Each rear wheel of a three-wheeled indoor robot runs on a fixed stub axle. This part holds the axle and ties it into the welded chassis. Positions are from the point on the floor under the axle, x to the rear.
- Axle centre: 100 mm up. Its spigot is 16 mm across and enters 7.5 mm, with a 28 mm shoulder outside. An M10 screw with a 25 mm washer pulls it tight from inside, so the spigot must not bottom on the washer.
- To weld to: a cross wall at x = -131, the deck's underside at 265 up, and a tail plate whose rear face is at x = 96.
- The wheel's inner face runs 15 mm outboard of this part's inner face.
- Load: 1,500 N upward, in the wheel's middle, 40 mm outboard of the same inner face.
- Lowest edge: at least 20 mm above the floor.
- Needed: 500 a year.

The axle hangs out from one side only, so this part sees bending more than weight. A flat plate of 8 mm S235 suits: it is 0.5 mm thicker than the spigot is long, so the screw clamps plate and not axle, and it leaves 7 mm to the wheel.

From the plate's middle to the wheel's is 36 mm, so the moment is 1,500 × 0.036 = 54 N m. Even if a strip only 100 mm wide carried all of it, the section beside the hole would have (100 - 16) × 8² / 6 = 896 mm³ and see 60 MPa.

The plate is a plain rectangle, 235 x 243 mm, that reaches from the cross wall past the tail plate and from 22 mm above the floor up to the deck. Its front and top edges are welded to wall and deck, and the tail plate is welded to its inner face. It is laser-cut, and the 16 mm hole is reamed, because the spigot locates the wheel. The same plate serves left and right.

CAD program (CadQuery, mm):

```python
"""Wheel plate."""

import cadquery as cq

SKIRT_Z = 22
DECK_Z = 265
TAIL_X = 104
TUB_X = (-364, -131)
PLATE_T = 8
WHEEL_D = 200
AXLE_Z = WHEEL_D / 2
AXLE_SPIGOT = 16

plate = (
    cq.Workplane("XZ")
    .moveTo(TUB_X[1], SKIRT_Z)
    .lineTo(TAIL_X, SKIRT_Z)
    .lineTo(TAIL_X, DECK_Z)
    .lineTo(TUB_X[1], DECK_Z)
    .close()
    .moveTo(0, AXLE_Z)
    .circle(AXLE_SPIGOT / 2)
    .extrude(PLATE_T / 2, both=True)
)

result = plate
```
